Design the base of a bench rotary evaporator (3,000 a year) that stands in a fume hood among spilt water, oil and ethanol. In mm from the bench, the column's midline (x, right) and the flask's axis (y, back), it takes two 16 mm rods at (±39, 114.5), ending 44 up; a gas spring's M6 stud at (0, 114.5, 56); a lift disc of 154 mm radius, turning beneath at (117, -12) with its top at 36; a notch plate at (22 and 212, -144, 14); 48 mm rope pulleys, 9.6 wide, on pins at (22, 136, 53) and (-59, 123, 53); and, on a deck 48 up, bath rails at y = ±50, a console and a guard over mains electrics. The rods bring 10 N·m, the spring 80 N and each rope 87 N; the lever swings below the front edge, 11 mm up. The base stands on four rubber feet, 12 mm high under 1.5 mm washers, at x = -60 and 280, y = -85 and 190. An M5 screw in the deck at (282, 0) ends the bath's travel, and the panel's 4 mm cable goes down through the deck at (-42, 165) and up again at (-42, -76).

Rods, pulleys, lift disc and bath all need fixed places on one piece. Die-cast A380 gives towers, cheeks, ribs and bosses in one shot, and 3,000 a year can carry the die. Walls are 4 mm, with 1.5° of draft outside.

The rod towers rise 28 mm above the deck, so each rod sits in 32 mm of reamed bore. Half of the 10 N·m, over two thirds of that length, is 5,000 / 21 = 240 N at each end of the seat.

Each pulley runs in a slot through the deck, between cheeks 11.2 mm apart that hold both ends of its pin. Under the deck, rings of 19 and 90 mm radius reach down to the lift disc and keep it from rocking. 

The skirt ends 12 mm above the bench, so the lever passes 1 mm below it. An 8 mm kerb inside the guard's front and right side holds back spills. It ends at x = -45, short of the left pulley's slot, and the left side has none: a spill can still run in there and drain through that slot, while the mains parts sit over 20 mm above the deck.

The model, in CadQuery:

```python
"""Base."""

import cadquery as cq
from math import acos, atan2, cos, degrees, hypot, radians, sin, tan

UP, DOWN = 1, -1
PITCH = {4: 0.7, 5: 0.8, 6: 1}


def polar(r, angle, about=(0, 0)):
    return about[0] + r * cos(radians(angle)), about[1] + r * sin(radians(angle))


def slope(length, angle):
    return length * tan(radians(angle))


def grid(xs, ys):
    return [(x, y) for x in xs for y in ys]


BASE_LEFT, BASE_RIGHT, BASE_CORNER, BASE_NOSE, BASE_BACK = -76, 296, -135, -175, 220
SKIRT, DECK, BASE_WALL, WALL, RIB_Z = 12, 48, 4, 3, 40
CEILING = DECK - BASE_WALL
FEET, FOOT_WASHER = grid((-60, 280), (-85, 190)), 1.5
RAIL_Y = 50
RAIL_SCREWS = (90, 270)
SLIDE_STOP = (282, 0)
CONSOLE_SCREWS = [(-48, -108), (48, -108), (10, -82)]
CABLE_HOLES, CABLE_HOLE_D = [(-42, -76), (-42, 165)], 12
RIBS_X, RIBS_Y = (70, 150, 230), (-125, -35, 20, 92, 178)
STROKE = 155
SWING = (-24, 36)
LIFT_RATE = STROKE / (SWING[1] - SWING[0])
DRUM_R = degrees(LIFT_RATE)
ROPE_Y = 136
ROPE_Z = 31
PULLEY_R = 22
DISC_AT = (117, ROPE_Y - DRUM_R)
DISC_TOP = 36
THRUST_RINGS = (19, 90)
HOIST_X, HOIST_Y, PULLEY_Z, CHEEK_GAP, CHEEK_T = -63, 144.5, ROPE_Z + PULLEY_R, 11.2, 4.6  # where the hoist rope rises
HOIST_ANGLE = degrees(atan2(HOIST_Y - DISC_AT[1], HOIST_X - DISC_AT[0]) + acos(DRUM_R / hypot(HOIST_X - DISC_AT[0], HOIST_Y - DISC_AT[1])))
DECK_PULLEYS = [
    cq.Plane(cq.Vector(PULLEY_R, ROPE_Y, 0), cq.Vector(1, 0, 0), cq.Vector(0, 0, 1)),
    cq.Plane(cq.Vector(*polar(-PULLEY_R, HOIST_ANGLE - 90, (HOIST_X, HOIST_Y)), 0),
             cq.Vector(*polar(1, HOIST_ANGLE - 90), 0), cq.Vector(0, 0, 1)),
]
SLEEVE_WAY = 5  # each pulley's slot runs on so far, and lets the rope's stop sleeve down through the deck
LEVER_Z = 8
LEVER_T = 3
LEVER_TOP = LEVER_Z + LEVER_T
RACK_R = 163
RACK_ANGLE = 35.8
RACK_SCREWS = [polar(RACK_R, side * RACK_ANGLE - 90, DISC_AT) for side in (-1, 1)]
COLUMN_FRONT = 87
SKIN = 2.5
PLATE_Y, PLATE_T = COLUMN_FRONT + SKIN, 6  # carriage plate
PLATE_BACK = PLATE_Y + PLATE_T
ROD_D = 16
ROD_Y = PLATE_BACK + 19
RODS = grid((-39, 39), (ROD_Y,))
STRUT_FOOT = DECK + 8
STEEL_T = 3
CHASSIS_X = 67.5
CHASSIS_Y = 200
GUARD_Y = 93
CHASSIS_SCREWS = grid((-45, 0, 45), (212,))
GUARD_SCREWS = grid((-45, 45), (81,))
DECK_SCREWS = CONSOLE_SCREWS + CHASSIS_SCREWS + GUARD_SCREWS + grid(RAIL_SCREWS, (-RAIL_Y, RAIL_Y))


def rounded(wire, radius, corners):
    return wire.fillet2D(radius, cq.Workplane(obj=wire).vertices(corners).vals())


def at_points(solid, points, z):
    return (
        cq.Workplane("XY", origin=(0, 0, z))
        .pushPoints(points)
        .eachpoint(lambda loc: solid.moved(loc), useLocalCoordinates=True)
    )


def posts(points, d, z0, z1, taper):
    """Round bosses of diameter d at z0, narrowing by their draft toward z1."""
    h = abs(z1 - z0)
    post = cq.Solid.makeCone(d / 2, d / 2 - slope(h, taper), h, cq.Vector(0, 0, 0), cq.Vector(0, 0, z1 - z0))
    return at_points(post, points, z0)


def hole_room(workplane, d, depth, tap=False, way=DOWN):
    """A drilled hole along the workplane's y axis."""
    r = d / 2
    profile = [(0, -0.5), (r, -0.5), (r, depth)]
    if tap:
        r -= PITCH[d] / 2
        profile += [(r, depth), (r, depth + 3 * PITCH[d])]
    profile.append((0, profile[-1][1] + 0.6 * r))
    return workplane.polyline([(x, way * y) for x, y in profile]).close().revolve(360, (0, 0, 0), (0, 1, 0))


def holes(points, z, d, depth, tap=False, way=DOWN):
    return at_points(hole_room(cq.Workplane("XZ"), d, depth, tap, way).val(), points, z)


plan = (
    cq.Workplane("XY", origin=(0, 0, SKIRT))
    .moveTo(BASE_LEFT, BASE_CORNER)
    .threePointArc(((BASE_LEFT + BASE_RIGHT) / 2, BASE_NOSE), (BASE_RIGHT, BASE_CORNER))
    .lineTo(BASE_RIGHT, BASE_BACK)
    .lineTo(BASE_LEFT, BASE_BACK)
    .close()
    .val()
)
plan = rounded(plan, 20, ">X and >Y")
plan = rounded(plan, 8, "<X and >Y")
plan = rounded(plan, 6, "<Y")

base = cq.Workplane("XY", origin=(0, 0, SKIRT)).add(plan).toPending().extrude(DECK - SKIRT, taper=1.5)
base = base.faces(">Z").edges().fillet(2)
pocket = (
    cq.Workplane("XY", origin=(0, 0, SKIRT))
    .add(plan)
    .toPending()
    .offset2D(-BASE_WALL)
    .extrude(CEILING - SKIRT, taper=1.6)
)
base = base.cut(pocket)
base = base.faces("|Z").faces(">Z[-2]").edges().fillet(1.5)

ceiling = cq.Workplane("XY", origin=(0, 0, CEILING))
base = base.union(
    ceiling.pushPoints([((BASE_LEFT + BASE_RIGHT) / 2, y) for y in RIBS_Y])
    .rect(BASE_RIGHT - BASE_LEFT - 4, 3.6)
    .extrude(RIB_Z - CEILING, taper=5, combine=False)
)
base = base.union(
    cq.Workplane("XY", origin=(0, 0, CEILING))
    .pushPoints([(x, (RIBS_Y[0] + BASE_BACK - 2) / 2) for x in RIBS_X])
    .rect(3.6, BASE_BACK - 2 - RIBS_Y[0])
    .extrude(RIB_Z - CEILING, taper=5, combine=False)
)
base = base.union(posts(DECK_SCREWS, 9, CEILING, RIB_Z, 5))
base = base.union(posts([SLIDE_STOP], 11, CEILING, RIB_Z, 5))
base = base.union(posts(FEET, 9.5, CEILING, SKIRT + FOOT_WASHER, 1.2))
base = base.union(posts(RACK_SCREWS, 9.5, CEILING, LEVER_TOP + STEEL_T, 1.2))
for r in THRUST_RINGS:  # they keep the disc from rocking
    base = base.union(
        cq.Workplane("XZ", origin=(*DISC_AT, 0))
        .polyline([(r - 1.8, CEILING), (r - 1.2, DISC_TOP), (r + 1.2, DISC_TOP), (r + 1.8, CEILING)])
        .close()
        .revolve(360, (0, 0, 0), (0, 1, 0))
    )
base = base.union(posts([DISC_AT], 13, CEILING, DISC_TOP, 3))
base = base.cut(posts([DISC_AT], 4.4, DISC_TOP, CEILING, 3))
base = base.union(posts(RODS, 24, DECK, DECK + 28, 1))
base = base.cut(posts(RODS, ROD_D - 0.6, DECK + 28, CEILING, 1))
base = base.union(posts([(0, ROD_Y)], 13, DECK, STRUT_FOOT, 3))
base = base.cut(posts([(0, ROD_Y)], 4.4, STRUT_FOOT, CEILING, 3))

for pulley, rope_side in zip(DECK_PULLEYS, (-1, 1)):
    cheeks = (  # cheeks of the rope pulley
        cq.Workplane(pulley)
        .workplane(offset=DECK)
        .pushPoints([(0, side * (CHEEK_GAP + CHEEK_T) / 2) for side in (-1, 1)])
        .rect(18 - 3, CHEEK_T - 3)
        .offset2D(1.5)
        .extrude(PULLEY_Z + 8 - DECK, taper=2)
    )
    slot = (
        cq.Workplane(pulley)
        .workplane(offset=DECK)
        .center(rope_side * SLEEVE_WAY / 2, 0)
        .rect(2 * PULLEY_R + 8 + SLEEVE_WAY - 4, CHEEK_GAP - 0.2 - 4)
        .offset2D(2)
        .extrude(CEILING - DECK, taper=4)
    )
    base = base.union(cheeks).cut(slot)

kerb_x, kerb_y = CHASSIS_X - 5.5, GUARD_Y + 5.5
kerb = (
    cq.Workplane("XY", origin=(0, 0, DECK))
    .moveTo(kerb_x, CHASSIS_Y - 2)
    .lineTo(kerb_x, kerb_y + 2)
    .tangentArcPoint((kerb_x - 2, kerb_y), relative=False)
    .lineTo(-45, kerb_y)
    .lineTo(-45, kerb_y - WALL)
    .lineTo(kerb_x - 2, kerb_y - WALL)
    .tangentArcPoint((kerb_x + WALL, kerb_y + 2), relative=False)
    .lineTo(kerb_x + WALL, CHASSIS_Y - 2)
    .close()
    .extrude(8, taper=3)
)
base = base.union(kerb)  # holds back spills at the guard's front and right; the left is open
base = base.cut(posts(CABLE_HOLES, CABLE_HOLE_D, DECK, CEILING, 5))

base = base.cut(holes(DECK_SCREWS, DECK, 4, 10, tap=True))
base = base.cut(holes(FEET, SKIRT + FOOT_WASHER, 4, 10, tap=True, way=UP))
base = base.cut(holes(RACK_SCREWS, LEVER_TOP + STEEL_T, 4, 10, tap=True, way=UP))
base = base.cut(holes(RODS, DECK + 28, ROD_D - 0.03, 34))
base = base.cut(holes([DISC_AT], DISC_TOP, 6, 14, tap=True, way=UP))
base = base.cut(holes([(0, ROD_Y)], STRUT_FOOT, 6, 15, tap=True))
for pulley in DECK_PULLEYS:
    axle = cq.Workplane(pulley).workplane(offset=PULLEY_Z).center(0, CHEEK_GAP / 2 + CHEEK_T)
    base = base.cut(hole_room(axle, 5.98, 21))
base = base.cut(holes([SLIDE_STOP], DECK, 5, 10, tap=True))

result = base
```
